This piece carries a switch lever on a cabinet's front wall and stops it at both ends. The datum is the lever's pivot axis, 18 mm in front of the wall. The wall has an upright slot 18 x 70 mm and two 9 mm holes, 51 mm above and below.

Two 9.5 mm studs form the pivot. Between them turns a crank pack 9 mm thick and 31.5 mm in radius, which dips through the wall; its hubs are 19.8 mm wide overall. The lever's fork is 27.3 mm wide inside and needs 0.95 mm each side for springs. Two 12.7 mm spacers, bolted fast in the fork 24 mm from the pivot, must land 80° either side of straight out. The lever's tip, at 180 mm, may be pushed with 294 N. Annual quantity: 3,000.

A folded channel gives two pivot cheeks and two screw feet from one blank of 2.66 mm S355, made in a press tool and zinc-plated.

It is 25.4 mm wide outside, which leaves 0.95 mm for each spring, and 20.1 mm inside, which gives the hubs 0.3 mm of play. The floor slot is 68 x 10.2 mm: it passes the 9 mm pack and stays within the wall's slot. The feet extend to 124 mm and have 9 mm holes at 102 mm.

The cheeks' front edges are the stops. They lie 24 cos 80° - 6.35 mm from the pivot, or 2.2 mm behind it, so the same edge serves both ends of travel. The stop force is 294 x 180/23.6 = 2.2 kN, shared by two cheeks. Lobes of 13 mm radius surround the 9.8 mm pivot holes. Reliefs beside the cheeks free the bends from the feet.

The model, in CadQuery:

```python
"""Housing."""

from math import cos, radians
import cadquery as cq

LOOSE = 0.3
M8_HOLE = 9
BUSH_D = 9.525
PANEL, PANEL_HOLES, SLOT_L, SLOT_W = 18, 102, 68, 10.2  # on a panel with a slot 18 x 70 and two holes 9
HOUSING_L, HOUSING_W, HOUSING_T, HOUSING_R, CHEEK_L, LOBE_R = 124, 25.4, 2.66, 2.2, 69, 13
SWING = 160
THROW = 24
BOLT_AT = THROW  # from the pivot to the spacers' bolt
HUB_D = 12.7
CHEEK_EDGE = BOLT_AT * cos(radians(SWING / 2)) - HUB_D / 2  # the spacers land on it at both ends of the stroke


def channel(width, length, bottom, r):
    """Block standing on the height bottom, with its two long lower edges rounded."""
    return (
        cq.Workplane("XY", origin=(0, 0, bottom))
        .box(width, length, PANEL + 2 * LOBE_R, centered=(True, True, False))
        .edges("|Y and <Z")
        .fillet(r)
    )


folded = channel(HOUSING_W, CHEEK_L, -PANEL, HOUSING_R + HOUSING_T).cut(
    channel(HOUSING_W - 2 * HOUSING_T, CHEEK_L + 2, HOUSING_T - PANEL, HOUSING_R)
)

cheeks = (
    cq.Workplane("YZ")
    .center(0, CHEEK_EDGE - PANEL / 2)
    .rect(CHEEK_L, PANEL)
    .extrude(HOUSING_W, both=True)
    .union(cq.Workplane("YZ").circle(LOBE_R).extrude(HOUSING_W, both=True))
    .cut(cq.Workplane("YZ").circle((BUSH_D + LOOSE) / 2).extrude(HOUSING_W, both=True))
)

# the feet, with reliefs beside the cheeks
base = cq.Workplane("XY", origin=(0, 0, -PANEL))
feet = (
    base.rect(HOUSING_W, HOUSING_L)
    .extrude(HOUSING_T)
    .cut(base.rect(HOUSING_W, CHEEK_L + 2 * HOUSING_T).extrude(HOUSING_T))
    .union(base.rect(HOUSING_W - 2 * (HOUSING_T + HOUSING_R), HOUSING_L).extrude(HOUSING_T))
)

result = (
    folded.intersect(cheeks)
    .union(feet)
    .cut(base.slot2D(SLOT_L, SLOT_W, 90).extrude(HOUSING_T))
    .cut(base.rarray(1, PANEL_HOLES, 1, 2).circle(M8_HOLE / 2).extrude(HOUSING_T))
)
```
